One upright member carries the whole belt conveyor of a microplate instrument and also holds up its deck and a roof, 94 mm above the base plate; y counts from the instrument's front and z from the bench, with the base plate's top at z = 18. On its left face, at x = 103 from the instrument's left side, go a 445 mm ball rail at z = 88.5 from y = 112, tapped M4 from its back, a belt idler on an M5 screw at y = 104, z = 55, and a home switch with M3 holes at y = 100 and 110, z = 69.2, which moves 68 mm back for the other way of loading and whose lead crosses to the right. A NEMA 17 motor sits on the right at y = 572, z = 55, drives the belt with up to 59 N and must be able to tension it; a well's flange also fixes to the right face at y = 225 and 330, z = 70 (150 a year).

Rail, motor and idler must stay in line, so they share one plate, stood on edge between base and deck. It is 504 mm long and 94 mm high, milled from aluminium plate, faced flat enough to bolt a rail to, and anodised.

The 10 mm thickness lets the long edges take M4 threads with 3 mm of metal on either side. Four screws hold it from below, two hold the deck and one the roof.

The rail is tapped from its back, so six plain 4.5 mm holes let its screws come through from the right. The motor's pilot and four screw holes are slots that give 3 mm of movement along the belt, so the belt is tightened by sliding the motor and needs no tensioner.

The home switch has two pairs of M3 threads, 68 mm apart, one for each way of loading. A 12 mm hole near the front passes its lead together with the plug.

CAD program (FreeCAD, mm):

```python
"""Beam. Its origin is its lower left front corner, which lies at x = 103, y = 94, z = 18 in the instrument."""

from math import radians, tan
import FreeCAD as App
import Part
from FreeCAD import Vector

X = Vector(1, 0, 0)
Z = Vector(0, 0, 1)
PLATE = 10
FOOT_H = 8
FLOOR = FOOT_H + PLATE
DECK = 120
DECK_T = 8
UNDER = DECK - DECK_T
PIVOT_Y = 55
PIN_DX = 78
GROOVE_FRONT = 45
DECK_POSTS = [(20, 213), (20, 490)]
BEAM_X, BEAM_FRONT, BEAM_BACK = 103, 94, 598
RAIL_Z = 88.5
RAIL_FRONT = 112
RAIL_PITCH = 25
BELT_Z = 55
IDLER_Y = 104
MOTOR_Y = 572
MOTOR_HOLES = 31
PILOT_D = 22
HOME_Z = 69.2
HOME_HOLES = [(0, 0), (0, 10)]
BAY_T = 3
WELL = 80
PITCH = {3: 0.5, 4: 0.7, 5: 0.8, 6: 1, 8: 1.25}
CLEARANCE = {2.2: 2.9, 2.9: 3.2, 3: 3.4, 4: 4.5, 5: 5.5, 6: 6.6}
BEAM_LEAD = Vector(BEAM_X, 103, 86)
LEAD_HOLE = 12


def bore(y, z, d):
    """A hole across the plate."""
    return Part.makeCylinder(d / 2, PLATE, Vector(BEAM_X, y, z), X)


def slot(y, z, travel, d):
    """A slot across the plate, lengthened along the beam."""
    a, b, r = y - travel / 2, y + travel / 2, d / 2

    def point(py, pz):
        return Vector(BEAM_X, py, pz)

    wire = Part.Wire([
        Part.LineSegment(point(a, z - r), point(b, z - r)).toShape(),
        Part.Arc(point(b, z - r), point(b + r, z), point(b, z + r)).toShape(),
        Part.LineSegment(point(b, z + r), point(a, z + r)).toShape(),
        Part.Arc(point(a, z + r), point(a - r, z), point(a, z - r)).toShape(),
    ])
    return Part.Face(wire).extrude(X * PLATE)


def tap(point, into, m, depth):
    """A blind thread, with the tap drill's hole and point below it."""
    r = (m - PITCH[m]) / 2
    below = 3 * PITCH[m]
    return [
        Part.makeCylinder(m / 2, depth, point, into),
        Part.makeCylinder(r, below, point + into * depth, into),
        Part.makeCone(r, 0, r / tan(radians(59)), point + into * (depth + below), into),
    ]


# Drawn in the machine's coordinates
beam = Part.makeBox(PLATE, BEAM_BACK - BEAM_FRONT, UNDER - FLOOR, Vector(BEAM_X, BEAM_FRONT, FLOOR))
middle = BEAM_X + PLATE / 2

cuts = [slot(MOTOR_Y, BELT_Z, 3, PILOT_D + 1)]  # NEMA 17; the motor slides to tension the belt
for a in (-1, 1):
    for b in (-1, 1):
        cuts.append(slot(MOTOR_Y + a * MOTOR_HOLES / 2, BELT_Z + b * MOTOR_HOLES / 2, 3, 3.6))

# Rail screws
cuts += [bore(RAIL_FRONT + 10 + RAIL_PITCH * k, RAIL_Z, CLEARANCE[4]) for k in (0, 3, 7, 10, 14, 17)]

# Idler and lead
cuts.append(bore(IDLER_Y, BELT_Z, 5))
cuts.append(bore(BEAM_LEAD.y, BEAM_LEAD.z, LEAD_HOLE))

# Well screws
cuts += [bore(y, WELL - 10, 4) for y in (225, 330)]

# Switch screws
selector = PIVOT_Y - PIN_DX - GROOVE_FRONT
for shift in (0, -selector):  # the second pair, 68 further back, is for the other way of loading
    cuts += [bore(BEAM_FRONT + 6 + y + shift, HOME_Z + x, 3) for x, y in HOME_HOLES]

# Beam screws
for y in (130, 265, 400, 535):
    cuts += tap(Vector(middle, y, FLOOR), Z, 4, 20 - PLATE + 1.5)

# Deck screws
for _, y in DECK_POSTS:
    cuts += tap(Vector(middle, y, UNDER), -Z, 4, 16 - (DECK_T - 0.2) + 1.5)

# Bay screw
cuts += tap(Vector(middle, 575, UNDER), -Z, 4, 12 - BAY_T + 1.5)

for tool in cuts:
    beam = beam.cut(tool)

result = beam.translated(Vector(-BEAM_X, -BEAM_FRONT, -FLOOR))
Part.show(result)
```
